- Cross member of the cradle that hangs a liquid tank between a boat's two floats. Three a boat, 120 a year.
- Fits between two 25.4 mm square aluminium cradle rails with inner faces 315.8 mm apart, its top level with theirs.
- Two of the three carry the tank's flat floor. One of these stands in a 32 mm wide gap between lugs and a sump moulded under the tank.
- The third carries a 25.4 mm square upright at its middle, which can twist it with 57 N m.
- Water stands about 60 mm below the tank's floor.
- The tank can weigh 750 N; assume that one member takes all of it in a lurch.

Spread over the span, 750 N bends the member with 750 × 0.316 / 8 = 30 N m. A 25.4 mm square 6061-T6 tube with 3.2 mm wall sees 18 MPa at its drain hole. The upright's 57 N m splits between the two ends and puts about 9 MPa of shear in the third one. Both are low, even beside welds.

The section suits its surroundings: it leaves 3.3 mm on each side in the tank's 32 mm gap, gives the upright a seat of its own width, and keeps the underside about 35 mm above the water.

One drawing serves all three places. The tube is sawn square to 315.8 mm and welded at both ends. A single 4 mm hole, underneath at mid-length, lets gas out during welding and water out later.

The part in build123d (millimetres):

```python
"""Cradle tube."""

import math
from build123d import *

PORT, STARBOARD = SIDES = (-1, 1)
ON_BASE = (Align.CENTER, Align.CENTER, Align.MIN)
DECK_Z = 245
FLOAT_Y = 349
FLOAT_SCREW_Y = 104
TUBE = 25.4
HALF = TUBE / 2
FRAME_WALL = 3.2
FRAME_TOP = DECK_Z + TUBE
M6_CLEAR = 6.6
M5_CLEAR = 5.5
VENT_D = 4
NUT_HOLE, NUT_SINK = 9, 11  # open countersunk M6 rivet nuts
FLOAT_BOLT_CLEAR, DRIVER_HOLE = 9, 9  # the floats grow and shrink under the frame
RAIL_Y, RAIL_FROM, RAIL_TO = 196, -500, 758
OUTER_RAIL_Y = 482
BEARER_XS = (-420, 144)
DECK_TUBE_XS = (-485, -76)
CROSS_TUBE_HOLES, RAIL_HOLES, OUTER_RAIL_HOLES = (-131, -31, 31, 131), (-265, -215, -190, 460, 485), (55, 95)  # spare fixing holes
STERN_TIE_X, STERN_TIE_HOLE = 588, 102
INNER_SPAN, OUTER_SPAN = 2 * RAIL_Y - TUBE, 2 * RAIL_Y + TUBE
BEARER_L, BEARER_Y = OUTER_RAIL_Y - RAIL_Y - TUBE, (OUTER_RAIL_Y + RAIL_Y) / 2
MAST_TOP = 713
TANK_X, TANK_Z = -533, 187
TANK_L = 530
INSERT_Z = 123
INSERT_BOSS_H = 2
CRADLE_TOP, CRADLE_Y = TANK_Z, RAIL_Y - TUBE
TANK_POST_X, TANK_POST_TOP = TANK_X - TANK_L / 2 - INSERT_BOSS_H - HALF, TANK_Z + INSERT_Z + 20
HANGER_XS = (-300, -487)
MOTOR_PLATE_BOLT_X = 22
BEARING_PLATE_BOLT_X = 25
BEARING_BOLT_CLEAR = 10  # the bearing plate can shift 2 each way, and is tightened where the shaft puts it
POST_FROM, FOOT_BOLT_XS, POST_HOLE_Z, POST_BOLT_Z, CORNER_BOLT_X = 683, (725, 748), 332, 415, 703
POST_X = POST_FROM + HALF
FOOT_Z = FRAME_TOP + TUBE + HALF
ARM_TOP, ARM_TO, ARM_MITRE = 478, 960, 35
ARM_FROM = POST_FROM + HALF * math.tan(math.radians(ARM_MITRE))
BOOM_X, BAR_L = 937, 960
HINGE_Y = 440
WING_L = 620
HEEL_R = 13.5
CHEEK_BOLT_Y = 12
SLEEVE_HOLE = 12.8
INNER_NOZZLE_Y = 358
WING_NOZZLE = 600
BAR_HOLE, WING_HOLES = 390, (90, 130, 295, 460)  # spare holes, for other nozzle spacings
PUMP_PLATE_BOLT_XS = (216, 326)
BATTERY_SCREW_Y = 114  # the screws bear on the box's floor through large washers
BOX_Z = 563
BOX_H = 245
BOX_BOLT_V = BOX_H / 2 + 12
MOTOR_PLUG_X = 114
PLUG_PILOT = 2.8
TUBES = {
    "rail": (RAIL_FROM, RAIL_TO, [(x, NUT_HOLE, "nut") for x in (*PUMP_PLATE_BOLT_XS, STERN_TIE_X)] + [(x * MOTOR_PLATE_BOLT_X, DRIVER_HOLE, "Y") for x in SIDES]
             + [(x, M6_CLEAR, "top") for x in RAIL_HOLES]),
    "outer_rail": (DECK_TUBE_XS[0] - HALF, BEARER_XS[1] + HALF, [(x * BEARING_PLATE_BOLT_X, BEARING_BOLT_CLEAR, "Y") for x in SIDES] + [(x, M6_CLEAR, "top") for x in OUTER_RAIL_HOLES]),
    "motor_rail": (DECK_TUBE_XS[1] + HALF, BEARER_XS[1] - HALF, [(x * MOTOR_PLATE_BOLT_X, M6_CLEAR, "Y") for x in SIDES] + [(MOTOR_PLUG_X, PLUG_PILOT, "top")]),
    "float_bearer": (-BEARER_L / 2, BEARER_L / 2, [(FLOAT_Y - BEARER_Y + y * FLOAT_SCREW_Y, FLOAT_BOLT_CLEAR, "Z") for y in SIDES]),
    "deck_tube": (-BEARER_L / 2, BEARER_L / 2, [(0, VENT_D, "vent")]),
    "cross_tube": (-INNER_SPAN / 2, INNER_SPAN / 2, [(y, M6_CLEAR, "Z") for y in CROSS_TUBE_HOLES]),
    "battery_tube": (-INNER_SPAN / 2, INNER_SPAN / 2, [(0, VENT_D, "vent")] + [(y * BATTERY_SCREW_Y, NUT_HOLE, "nut") for y in SIDES]),
    "cradle_rail": (TANK_POST_X - HALF, HANGER_XS[0] + HALF, []),
    "cradle_tube": (HALF - CRADLE_Y, CRADLE_Y - HALF, [(0, VENT_D, "vent")]),
    "tank_post": (CRADLE_TOP, TANK_POST_TOP, [(CRADLE_TOP + 10, VENT_D, "vent"), (TANK_Z + INSERT_Z, 11, "Z")]),
    "hanger": (CRADLE_TOP, FRAME_TOP, [(CRADLE_TOP + 10, VENT_D, "vent")]),
    "mast": (FRAME_TOP, MAST_TOP, [(FRAME_TOP + 10, VENT_D, "vent")] + [(BOX_Z + v * BOX_BOLT_V, M6_CLEAR, "Z") for v in SIDES]),
    "stern_tie": (-OUTER_SPAN / 2, OUTER_SPAN / 2, [(y * at, M6_CLEAR, "Z") for y in SIDES for at in (STERN_TIE_HOLE, RAIL_Y)]),
    "riser": (POST_FROM, RAIL_TO, [(x, NUT_HOLE, "nut") for x in FOOT_BOLT_XS]),
    "boom_foot": (POST_FROM, RAIL_TO, [(POST_X, VENT_D, "top")] + [(x, M6_CLEAR, "Z") for x in FOOT_BOLT_XS]),
    "boom_post": (FOOT_Z + HALF, ARM_TOP - TUBE, [(z, M6_CLEAR, "Y") for z in (POST_HOLE_Z, POST_BOLT_Z)]),
    "boom_arm": (ARM_FROM, ARM_TO, [(BOOM_X, M6_CLEAR, "Z"), (CORNER_BOLT_X, M6_CLEAR, "Y")]),
    "centre_bar": (-BAR_L / 2, BAR_L / 2, [(y * at, d, way) for y in SIDES for at, d, way in (
        (RAIL_Y, M6_CLEAR, "Z"), (INNER_NOZZLE_Y, M5_CLEAR, "Z"), (BAR_HOLE, M5_CLEAR, "top"), (HINGE_Y - CHEEK_BOLT_Y, SLEEVE_HOLE, "Y"), (HINGE_Y + CHEEK_BOLT_Y, SLEEVE_HOLE, "Y"))]),
    "boom_wing": (-HEEL_R - 1, WING_L, [(0, SLEEVE_HOLE, "Y")] + [(x, M5_CLEAR, "Z") for x in (*WING_HOLES, WING_NOZZLE)]),
}


def seat(origin, z_dir, x_dir=None):
    """A place whose z axis points along z_dir."""
    return Location(Plane(origin=origin, x_dir=x_dir, z_dir=z_dir))


def barrel(d, start, end, mode=Mode.ADD):
    """Adds or cuts a cylinder between two points."""
    start, end = Vector(start), Vector(end)
    with Locations(seat(start, end - start)):
        Cylinder(d / 2, (end - start).length, align=ON_BASE, mode=mode)


name = "cradle_tube"
mitre = 0

start, end, holes = TUBES[name]
lean = HALF * math.tan(math.radians(mitre))
with BuildPart() as piece:
    with BuildSketch(Plane.XZ):
        Polygon((start - lean, -HALF), (end, -HALF), (end, HALF), (start + lean, HALF), align=None)
    extrude(amount=HALF, both=True)
    with BuildSketch(Plane.YZ.offset(end)):
        Rectangle(TUBE - 2 * FRAME_WALL, TUBE - 2 * FRAME_WALL)
    extrude(amount=start - end - TUBE, mode=Mode.SUBTRACT)
    for x, d, way in holes:
        if way == "nut":
            with Locations((x, 0, HALF)):
                CounterSinkHole(d / 2, NUT_SINK / 2, depth=HALF, counter_sink_angle=90)
        else:
            mouths = {"Y": ((x, -TUBE, 0), (x, TUBE, 0)), "Z": ((x, 0, -TUBE), (x, 0, TUBE)), "vent": ((x, 0, -TUBE), (x, 0, 0)), "top": ((x, 0, TUBE), (x, 0, 0))}
            barrel(d, *mouths[way], Mode.SUBTRACT)

result = piece.part
```
